In a walking exoskeleton, the wearer's back shell hangs in front of a rigid metal plate, and this part keeps the two apart. Measured from the plate's front face, the shell's mounting face is 38 mm away. The 3 mm wall of an equipment case, sintered from PA12, lies flat against that mounting face and has to be held there; it has a 12.4 mm hole at each post. An M6 screw comes through the plate and ends in a threaded insert in the mounting face. Four posts, at the corners of a 144 x 116 mm rectangle, share an 80 kg wearer, so each takes about 200 N across its axis. One machine is built a year, indoors and dry.

The post has two jobs: set the 38 mm distance and trap the case's wall. I turn it from 7075 bar as a stepped sleeve. The body is 17 mm in diameter and 35.05 long. A nose of 12 mm, 2.95 long for a wall that measures 3, passes through the 12.4 hole and meets the mounting face. The shoulder behind it lies on the wall. The nose is there to take the screw's force, so that the wall isn't crushed. A nose of exactly the wall's nominal 3 mm wouldn't surely hold the case: a sintered wall can come out 0.2 mm thinner, and is then loose under the shoulder, or 0.2 mm thicker, and then takes the force in the nose's place. So the wall is measured at each hole before the posts are turned, and the program takes that figure as CASE_WALL and sets the shoulder so that the nose is 0.05 mm shorter than its wall, with the whole post still 38 long. Each post is marked for its hole. The shoulder then grips the wall, and the nose stops it after 0.05 mm.

The 6.6 mm bore lets the M6 screw pass. Across the axis, 200 N at 38 mm bends the body with 7.6 N m, which is about 16 MPa, so strength doesn't decide the diameter. A broad end that stands square on the plate does. Both ends have a 0.5 mm chamfer, so the nose finds its hole and no burr tilts the post.

The part in FreeCAD (millimetres):

```python
"""Shell post. Z runs toward the plate, and z = 0 is the middle of its 14 mm: its front face is at z = -7, the shell's mounting face at z = -45."""

import FreeCAD as App
import Part
from FreeCAD import Vector

LEAD_IN = 0.5
CLEAR = {2.5: 2.9, 3: 3.4, 4: 4.5, 5: 5.5, 6: 6.6, 8: 9}
TONGUE = 14
POST_FRONT = -45
CASE_WALL = 3  # nominal; put in what the wall measures at this post's hole
GRIP = 0.05  # the nose is this much shorter than the wall, so that the shoulder grips it


def turned(profile):
    """Revolves a closed row of (diameter, z) about Z."""
    points = [Vector(d / 2, 0, z) for d, z in profile]
    face = Part.Face(Part.makePolygon(points + points[:1]))
    return face.revolve(Vector(0, 0, 0), Vector(0, 0, 1), 360)


C = LEAD_IN
SHOULDER = POST_FRONT + CASE_WALL - GRIP
SHELL_POST = [(0, POST_FRONT), (11, POST_FRONT), (12, POST_FRONT + C), (12, SHOULDER), (17, SHOULDER), (17, -TONGUE / 2 - C), (16, -TONGUE / 2), (0, -TONGUE / 2)]

post = turned(SHELL_POST)
hole = Part.makeCylinder(CLEAR[6] / 2, -POST_FRONT, Vector(0, 0, POST_FRONT))

result = post.cut(hole)
Part.show(result)
```
